A toy astronaut reads from a tablet that a child can put in its hand and take out again. It is used dry, and 60,000 are needed each year.

The hand is an upright ABS cylinder, 5.6 mm across and 4.6 mm high, with a 3 mm bore. A slot 1.6 mm wide runs from the bore out through one side, over the full height. Its jaws can spread by about 0.2 mm.

Requirements:
- slides in from above and stops at the right height;
- is held by the jaws alone, and survives many changes;
- shows a screen toward the astronaut;
- stays within 20 mm sideways from the hand's axis, and within 10 mm above and below its middle.

The jaws give 0.2 mm, so the tablet is 1.8 mm thick for a 1.6 slot. That thickness has to be there wherever the jaws press. The screen is a recess 0.6 mm deep, and on its own would thin the grip, so a land keeps the full thickness up to 4 mm from the edge. With the edge in the hand's bore, 1.1 mm past its axis, the jaws end at 3.9 mm, just inside the land.

A small lug on the back, 1.2 mm high, comes to rest on top of the hand and sets the height.

The plate measures 14.5 × 13.8 mm with rounded corners, small enough to stay inside its room. It is ABS, injection moulded in a simple two-plate mould: screen and lug both draw straight, at right angles to the plate. The edges round the screen are chamfered.

CAD program (CadQuery, mm):

```python
"""Tablet.

x runs from the edge in the hand out through the slot, z up from the tablet's mid-height; the screen faces -y.
The hand's axis stands at x = 1.1, y = 0, and the hand's middle lies at z = -1.4.
"""

import cadquery as cq

HAND_H = 4.6
TABLET, TABLET_SCREEN, TABLET_RISE = (14.5, 13.8, 1.8), (1.5, 0.6), 1.4
TABLET_LAND = 4  # under the hand's jaws the tablet keeps its full thickness

width, height, thickness = TABLET
border, depth = TABLET_SCREEN

tablet = (
    cq.Workplane("XY")
    .box(width, thickness, height, centered=(False, True, True))
    .edges("|Y")
    .fillet(1.2)
    .faces("<Y")
    .edges()
    .chamfer(0.25)
)

screen = (
    cq.Workplane("XZ", origin=(border + 0.3, -thickness / 2, border - height / 2))
    .rect(width - 2 * border - 0.3, height - 2 * border, centered=False)
    .extrude(-depth)
    .edges("|Y")
    .fillet(0.4)
)

land = (
    cq.Workplane("XZ", origin=(border, -thickness / 2, -HAND_H / 2 - TABLET_RISE))
    .rect(TABLET_LAND - border, HAND_H, centered=False)
    .extrude(-depth - 0.1)
)

# lug that rests on the hand
lug = (
    cq.Workplane("XZ", origin=(0.4, thickness / 2, HAND_H / 2 - TABLET_RISE))
    .rect(3 - 0.4, 1.2, centered=False)
    .extrude(-1.3)
)

result = tablet.cut(screen).union(land).union(lug)
```
